Two of these carry the ends of a wide keycap, and a wire makes them move together.
- Datum: the cap stem's centre, on the plate's top face.
- Cap: its socket takes a 4 x 1.2 mm cross, 3.6 mm high, and its boss bears 6.6 mm above datum.
- Guide: 4.6 wide x 5.9 deep, top 5.6 above datum. Below 1.2 mm it opens to 4 mm in front of the centre; that step is the only upper stop when the cap is pulled with 15 N.
- Wire arm: 1.6 mm thick, from a pivot 8.6 in front and 3.2 below. It crosses the centre 1.2 above datum at rest, at 27° to level, and at 3° after the 4 mm stroke.
- Play on the arm: 0.25 mm at most, or the cap tilts.
- Circuit board: 5 mm below datum. The slider must not strike it.
- It runs for 20 million strokes, lightly greased. 600,000 a year.

Twenty million strokes against nylon and steel call for acetal, which slides well and moulds cleanly. The body is 4.3 x 5.6 mm, which leaves 0.3 mm of play in the guide. Its foot is 0.8 mm below the plate's top, so it ends the stroke 0.2 mm above the board.

The arm rocks through 24° as the slider falls. A plain hole would need far too much play, so the window narrows to a throat and flares both ways. The throat's lips face each other across the arm at mid stroke, where the play is 0.24 mm; at both ends of the stroke it is 0.20. The mould parts at this throat, so the flares release without a side core.

Two toes, 0.9 mm long, catch under the guide's step after 0.3 mm of extra lift. At 15 N they see at most 15 x 0.9 / 1.01 = 13 MPa. The cross on top has a 0.3 mm lead-in.

The model, in FreeCAD:

```python
"""Stabiliser slider."""

import FreeCAD as App
import Part
from FreeCAD import Vector
from math import atan2, cos, degrees, radians, sin, tan

TRAVEL = 4
SWITCH_H = 6.6
STEM_H = 3.6
CROSS_L, CROSS_W, LEAD_IN = 4, 1.2, 0.3  # MX stem
SLIDER_W = 4.3
SLIDER_D = 5.6
SLIDER_BOTTOM = -0.8
WINDOW_W, TOE, STOP_Z, OVERTRAVEL = 2.2, 0.9, 1.2, 0.3
WIRE_D = 1.6
THROAT_PLAY = 0.2
PIVOT_Y = -8.6
PIVOT_Z = -3.2
THROAT_Z = 1.2
ARM_ANGLE = degrees(atan2(THROAT_Z - PIVOT_Z, -PIVOT_Y))
ARM_SWING = ARM_ANGLE - degrees(atan2(THROAT_Z - TRAVEL - PIVOT_Z, -PIVOT_Y))
THROAT_LEAN = ARM_ANGLE - ARM_SWING / 2  # the throat's lips face each other across the arm at mid stroke


def cross(length, width, height, z):
    along = Part.makeBox(length, width, height, Vector(-length / 2, -width / 2, z))
    across = Part.makeBox(width, length, height, Vector(-width / 2, -length / 2, z))
    return along.fuse(across).removeSplitter()


def stem_cross():
    """The MX cross of a stem or slider: the cap's socket grips its flanks and leaves its tips free."""
    mount = cross(CROSS_L, CROSS_W, STEM_H, SWITCH_H)
    top_edges = [e for e in mount.Edges if e.BoundBox.ZMin > SWITCH_H + STEM_H - 0.01]
    return mount.makeChamfer(LEAD_IN, top_edges)


half, flare = SLIDER_D / 2, tan(radians(ARM_ANGLE + 3))
lip_r = (WIRE_D + THROAT_PLAY) / 2 / cos(radians(ARM_SWING / 2))
lip_x, lip_y = -lip_r * sin(radians(THROAT_LEAN)), lip_r * cos(radians(THROAT_LEAN))

slider = Part.makeBox(
    SLIDER_W, SLIDER_D, SWITCH_H - SLIDER_BOTTOM, Vector(-SLIDER_W / 2, -half, SLIDER_BOTTOM)
)
slider = slider.makeFillet(0.4, [e for e in slider.Edges if e.BoundBox.ZLength > 1])

# toes, which stop under the housing's front wall when the cap is pulled off
toes = Part.makeBox(
    SLIDER_W, half + TOE, STOP_Z - OVERTRAVEL - SLIDER_BOTTOM,
    Vector(-SLIDER_W / 2, -half - TOE, SLIDER_BOTTOM),
)

# the arm rocks in the throat of a flared window
outline = [
    Vector(-WINDOW_W / 2, y, THROAT_Z + z)
    for y, z in [
        (-half - TOE, -3),
        (-0.6, -3),
        (-0.6, -lip_y - (0.6 - lip_x) * flare),
        (-lip_x, -lip_y),
        (half, -lip_y - 0.05),
        (half, lip_y + (half - lip_x) * flare),
        (lip_x, lip_y),
        (-half - TOE, lip_y + 0.07),
    ]
]
window = Part.Face(Part.makePolygon(outline + outline[:1])).extrude(Vector(WINDOW_W, 0, 0))
slot = Part.makeBox(WINDOW_W, SLIDER_D, 1.2, Vector(-WINDOW_W / 2, -half, THROAT_Z + 3.2))

body = slider.fuse(toes).fuse(stem_cross()).removeSplitter()
result = body.cut(window).cut(slot).removeSplitter()
Part.show(result)
```
